Guide one side of a coated sheet-metal cable drawer, which slides 163.5 mm without grease and is 28 mm high with its underside at z 3 and its outer wall at x 208 (x from the case's centreline, y back from the rack face, z from the case's underside). The guide fits between the case's floor at z 1.5, its wall at x 212.2 and a cover at z 33.5, from y 4 to 196, and is held by countersunk M3 screws into 4.2 mm standoffs that project 1.5 mm from the wall at y 52 and 148, z 21.8. Nut bodies, 7.9 mm across and 2 thick, stand on the wall at y 39, 106 and 173, z 21.8, and at y 15, z 14, where a 6 mm stop sleeve also passes inward; the open drawer presses down with about 120 N at the front and up with 80 N further back, and 2,000 are needed a year, half for each side.

Only 4.2 mm lies between drawer and case wall, and the slide must run dry. A moulded acetal channel does both, and 2,000 a year from one tool can carry the mould's cost.

The guiding face is at x 208.5, for 0.5 mm of side play. The channel is 28.5 mm high inside, for 0.5 mm of vertical play over bends and coating. The lower lip reaches 7.5 mm in from the guiding face, under the drawer, and rests on the case floor, so the 120 N goes straight down. The upper lip reaches 3 mm and is 2 mm thick, backed by the cover.

Behind a 1.5 mm web, the back is cored 2.2 mm deep inside a frame of ribs, which clears the 2 mm nuts. Two 8 mm bosses remain round the screws, with 4.5 mm holes over the standoffs.

Stop holes, screw holes and lead-ins repeat at both ends. The piece is the same end for end, so it fits either side.

The part in CadQuery (millimetres):

```python
"""Runner. A channel for either side, with x = 0 on its guiding face and y = 0 in its middle. The tray stands on the lower lip, and the upper lip holds its tail down."""

from math import radians, tan
import cadquery as cq

SIDES = (-1, 1)
T = 1.5  # sheet; every inside bend radius is one thickness
BEND = 2 * T  # outside bend radius
RELIEF = 1  # flanges end this far short of a corner
CORNER = 1.5  # corners of the core in the back
DRAFT, ROOT_R = 1, 0.5  # mouldings
M3_SINK = 6.72
M4_CLEAR = 4.5
HEIGHT = 43.6
MID_Z = HEIGHT / 2
DEPTH, CASE_Y = 200, BEND + RELIEF
SHOULDER_Z = 35
PLAY = 0.5
RUNNER_WEB, RUNNER_RIB, RUNNER_FRAME, RUNNER_BOSS = 1.5, 2.2, (2, 3.2), 8  # its frame of ribs stands over the clinch nuts
RUNNER_LIPS, LEAD_IN = (7.5, 3), 1
RUNNER_SCREWS = [(DEPTH / 2 + s * 48, MID_Z) for s in SIDES]
STOP_Y = 15
STOP_Z = 14
STOP_D = 6
TRAY_Z = 3
TRAY_TOP = 31
SLOT_W = STOP_D + 2 * PLAY

half, back, top, slope = DEPTH / 2 - CASE_Y, RUNNER_WEB + RUNNER_RIB, SHOULDER_Z - T, tan(radians(DRAFT / 2))
(low, high), (end, side), roof = RUNNER_LIPS, RUNNER_FRAME, TRAY_TOP + PLAY
screws = [(y - DEPTH / 2, z) for y, z in RUNNER_SCREWS]

section = [
    (-low, T + (low + RUNNER_WEB) * slope),
    (RUNNER_WEB, T),
    (back - T, T),
    (back, BEND),
    (back, top),
    (RUNNER_WEB, top),
    (-high, top - (high + RUNNER_WEB) * slope),
    (-high, roof + high * slope),
    (0, roof),
    (0, TRAY_Z),
    (-low, TRAY_Z - low * slope),
]
runner = (
    cq.Workplane("XZ", origin=(0, half, 0))
    .polyline(section)
    .close()
    .extrude(half)
    .edges("|Y")
    .filter(lambda e: abs(e.Center().x) < 0.01)
    .fillet(ROOT_R)
)

# the lips' ends slant back
lip_ends = (
    cq.Workplane("XY")
    .polyline([(RUNNER_WEB, half), (-low, half), (-low, half - LEAD_IN / 2)])
    .close()
    .extrude(top)
)

# lead-in for the tray's wall
lead_in = (
    cq.Workplane("XY", origin=(0, 0, TRAY_Z))
    .polyline([(-LEAD_IN, half - 4 * LEAD_IN), (LEAD_IN, half), (-LEAD_IN, half)])
    .close()
    .extrude(roof - TRAY_Z)
)

# cored from behind, down to the web
bosses = (
    cq.Workplane("YZ", origin=(RUNNER_WEB, 0, 0))
    .pushPoints(screws)
    .circle(RUNNER_BOSS / 2)
    .extrude(RUNNER_RIB)
)
core = (
    cq.Workplane("YZ", origin=(RUNNER_WEB, 0, 0))
    .center(0, (T + top) / 2)
    .rect(2 * (half - end), top - T - 2 * side)
    .extrude(RUNNER_RIB)
    .edges("|X")
    .fillet(CORNER)
    .cut(bosses)
)
runner = runner.cut(lip_ends).cut(lead_in).cut(core)

guiding_face = cq.Plane(origin=(0, 0, 0), xDir=(0, 1, 0), normal=(-1, 0, 0))
runner = (
    runner.copyWorkplane(cq.Workplane(guiding_face))
    .pushPoints([(DEPTH / 2 - STOP_Y, -STOP_Z)])
    .hole(SLOT_W)
    .copyWorkplane(cq.Workplane(guiding_face))
    .pushPoints([(screws[1][0], -screws[1][1])])
    .cskHole(M4_CLEAR, M3_SINK, 90)  # over the standoff
)

result = runner.mirror("XZ", union=True)
```
